Design the retainer that keeps a helical pinion on the end of a reducer shaft. The shaft is 22 mm across with an M8 thread in its end, and stops 1 mm short of the floor of a recess in the pinion, 34 mm across and 10 mm deep. The pinion's keyway, 6 mm wide, cuts through that floor to 13.6 mm from the shaft's axis. A fixed plate passes 2 mm from the pinion's end face, over the teeth on one side only, with its edge 25 mm from the shaft's axis. Nothing may stand out of the recess. The teeth push the pinion along the shaft with up to 1.0 kN, in both directions as the slide reverses. The place is greased, and 40 are needed a year.

The shaft ends below the recess floor, so a plain disc bears on the pinion and not on the shaft. At 30 mm across it covers a ring from 22 to 30 mm, 310 mm² without the keyway, and leaves 2 mm all round in the recess. The 1.0 kN thrust puts only 3 MPa on that ring; the screw's preload, some 16 kN, puts 52 MPa on it.

A cap screw on a 6 mm disc would stand 14 mm high in a 10 mm recess, 4 mm out of it. The disc is therefore countersunk at 90° for an M8 flat-head screw, and disc and head together take 6 mm.

C45 bar stands the pressure of the screw's head better than mild steel. Hole, countersink and outside are turned, with a 0.5 mm chamfer on the outer edge, and the washer is blackened.

The part in build123d (millimetres):

```python
"""Transfer washer."""

from types import SimpleNamespace
from build123d import *

ADD = Mode.ADD


def row(first, pitch, count):
    return [first + pitch * i for i in range(count)]


def spread(pitch, count, middle=0):
    return row(middle - pitch * (count - 1) / 2, pitch, count)


CLEAR = {4: 4.5, 5: 5.5, 6: 6.6, 8: 9, 10: 11, 12: 13.5, 16: 17.5}
LEAD = 0.5
transfer_drive = SimpleNamespace(
    flange=80, flange_t=10, pilot=70, circle=90, screw=6, motor_l=150, rotor=44, motor_shaft=(19, 35),
    square=90, square_t=14, out_pilot=70, out_circle=100, out_screw=6, body=84, neck=74, gear_z=(34, 76), adapter=(95, 125), ratio=10, clamp=(5, 14.5, 3, 110),
    shaft=22, shrink=0.02, brush=62, collar=8, spacer=10, key=(6, 6, 25), recess=(34, 10), washer=(30, 6), end_screw=8,
    module=2, rack=24, drop=60, rack_l=480, rack_start=-440, rack_screw=6, rack_sink=(11, 7), rack_holes=spread(125, 4, 240), rack_edge=8)


def turned(profile, mode=ADD):
    """Revolves (radius, z) corners about Z."""
    with BuildSketch(Plane.XZ) as half:
        with BuildLine():
            Polyline(*profile, close=True)
        make_face()
    revolve(half.sketch, Axis.Z, mode=mode)


def end_washer(outside, thick, screw):
    hole, cone = CLEAR[screw] / 2, 1.12 * screw
    with BuildPart() as washer:
        turned([(hole, 0), (outside / 2, 0), (outside / 2, thick - LEAD), (outside / 2 - LEAD, thick), (cone, thick), (hole, thick - cone + hole)])
    return washer.part


result = end_washer(*transfer_drive.washer, transfer_drive.end_screw)
```
